A sheet-steel cabinet door turns on a loose vertical rod of 6 mm, and two lugs inside the cabinet hold that rod, about 500 mm apart; 600 a year. Each lug sits in the corner between the rear wall and the flat frame round the door opening, both 1.5 mm steel. The rod's axis is 42.5 mm from the wall's inner face and 8.5 mm behind the frame's. The lower lug also bears the door, about 3 kg, through a 12 mm collar. The door reaches 425 mm from the rod. Allow for a hand that leans on the open door with 100 N.

I cut the lug flat from 3 mm steel sheet and weld it in the corner, one end to the wall and one long edge to the frame. It needs no bend and no screws.

It is 17 mm wide, which puts the rod in the middle of the width, and 52 mm long, so 6.3 mm of metal remains beyond the hole. The hole is 6.4 mm, which lets the rod be pushed up through both lugs after welding.

Door and hand together press with 130 N, 8.5 mm from the welded edge. The stress there is 130 × 8.5 / (52 × 3² / 6) = 14 MPa in the lug. The frame takes the same moment in half the thickness, at 130 × 8.5 / (52 × 1.5² / 6) = 57 MPa; soft sheet steel bears 140 MPa before it yields. A hand at the door's free edge also tilts the door, whose own weight acts about 200 mm from the rod, and pulls each lug sideways with (100 × 425 + 30 × 200) / 500 = 97 N. The lug takes this in its own plane, 16.5 mm off the middle of the long weld, and it adds only 97 / (52 × 3) + 97 × 16.5 / (3 × 52² / 6) = 1.8 MPa there.

The frame fares worse. With the door open the pull is square to its sheet, which is held at the cabinet floor, 20.5 mm below the middle of the lower lug. It adds 97 × 20.5 / (52 × 1.5² / 6) = 102 MPa to the 57, which makes 159 MPa, more than the 140. The lug's end weld to the wall relieves the frame, but I have not worked out by how much and do not count on it. So at 52 mm the lug is too short for the leaning hand. It must become 85 mm long (LUG_L = 85), which puts the rod at the middle of the long weld and brings the frame to (130 × 8.5 + 97 × 20.5) / (85 × 1.5² / 6) = 97 MPa.
 The two corners at the rod's end are rounded to 3 mm, and the lug is coated with the cabinet.

The part in CadQuery (millimetres):

```python
"""Lug. x runs from the wall's inner face, y from the rod's axis (the frame's inner face is at y = -8.5) and z up from the underside.
HINGE_X and HINGE_DEEP give the rod's axis from the outer faces of wall and frame."""

import cadquery as cq

CABINET_T = 1.5
HINGE_X = 44
HINGE_DEEP = 10
ROD_D = 6
LUG_L = 52
LUG_T = 3

result = (
    cq.Workplane("XY")
    .box(LUG_L, 2 * (HINGE_DEEP - CABINET_T), LUG_T, centered=(False, True, False))
    .edges("|Z and >X")
    .fillet(3)
    .cut(cq.Workplane("XY").center(HINGE_X - CABINET_T, 0).circle((ROD_D + 0.4) / 2).extrude(LUG_T))
)
```
